Where the rod leaves an air cylinder, one part has to hold the air in and keep dust and coolant out. The rod is 12 mm across, ground, and slides 25 mm; a bush further in keeps it within 0.15 mm of centre.

The seal's groove is 18 mm across and runs from 2.5 to 7.5 mm behind the end of the nose. The bore on both sides of it is 14.5 mm, with a 0.2 mm chamfer at the outer ledge, and flares to 16 mm at the nose's end. The groove is closed, so the seal must go in through that bore. Nothing should stand out of the nose.

It works from 1 to 12 bar, at -10 to 70 °C, for 5 million double strokes on its first grease. We need 50,000 a year.

A single moulding in TPU is soft enough to be pinched oval through the 14.5 mm bore and tough enough for the rod.

Toward the pressure it is a cup with one lip on the rod and one on the groove. Both are moulded to stand 0.35 mm into their walls, so they seal at 1 bar, and the air presses them harder as it rises. Outward, a third lip wipes the rod and ends 0.2 mm inside the nose.

At 12 bar the air pushes the seal outward with 141 mm² x 1.2 MPa = 170 N. The 2 mm heel has to bridge the 1.25 mm gap between rod and ledge. It clears both walls by 0.15 mm, so only lips rub.

Four pips in the cup stand 0.1 mm past the lips and keep them off the groove's wall. One pip also takes the mould's gate, away from every sealing edge.

CAD program (OpenSCAD, mm):

```openscad
/*
Rod seal. A cup with a wiper. Pips in the cup keep the lips off the groove's wall; one of them takes the gate.
z = 0 at the heel, on the groove's outer ledge, 2.5 mm behind the end of the nose; +z runs inward, toward the pressure.
*/

$fn = 96;
eps = 0.01;

ROD_D = 12;
DRAFT = 1;
SEAL_GROOVE_D = 18;
SEAL_GROOVE_W = 5;
PRELOAD = 0.35;
HEEL_GAP = 0.15;
LIP_ROOT_T = 0.8;
LIP_T = 0.65;
LIP_EDGE = 0.4;
ROD_SEAL_L = SEAL_GROOVE_W - 0.5;
ROD_HEEL = 2;
WIPER_L = 2.3;
PIPS = 4;
PIP_D = 1;
PIP_TOP = ROD_SEAL_L + 0.1;

// A boss that is d across at z0 and narrows toward z1, above it. Its foot sinks eps below z0.
module drafted(d, z0, z1, draft) {
    rotate_extrude()
        polygon([
            [0, z0 - eps],
            [d / 2, z0 - eps],
            [d / 2, z0],
            [d / 2 - (z1 - z0) * tan(draft), z1],
            [0, z1]
        ]);
}

// Profile of a lip.
// Presses outward (way 1) or inward (-1) on diameter d. Its edge stands back from its end, where the mould parts.
module lip(d, way, root, tip) {
    edge = tip - sign(tip - root) * LIP_EDGE;
    outline = [
        [-HEEL_GAP, root],
        [PRELOAD, edge],
        [PRELOAD - LIP_EDGE / 2, tip],
        [PRELOAD - LIP_T, tip],
        [-HEEL_GAP - LIP_ROOT_T, root]
    ];
    polygon([for (p = outline) [d / 2 + way * p[0], p[1]]]);
}

// Profile of the cup.
// Only the lips are squeezed; the heel is clear of both walls.
module u_cup(bore, outside, heel, length) {
    translate([bore / 2 + HEEL_GAP, 0])
        square([(outside - bore) / 2 - 2 * HEEL_GAP, heel]);
    lip(bore, -1, heel, length);
    lip(outside, 1, heel, length);
}

module pips() {
    for (i = [0 : PIPS - 1])
        rotate([0, 0, i * 360 / PIPS])
            translate([(ROD_D + SEAL_GROOVE_D) / 4, 0, 0])
                drafted(PIP_D, ROD_HEEL, PIP_TOP, DRAFT);
}

union() {
    rotate_extrude() {
        u_cup(ROD_D, SEAL_GROOVE_D, ROD_HEEL, ROD_SEAL_L);
        lip(ROD_D, -1, 0, -WIPER_L);
    }
    pips();
}
```
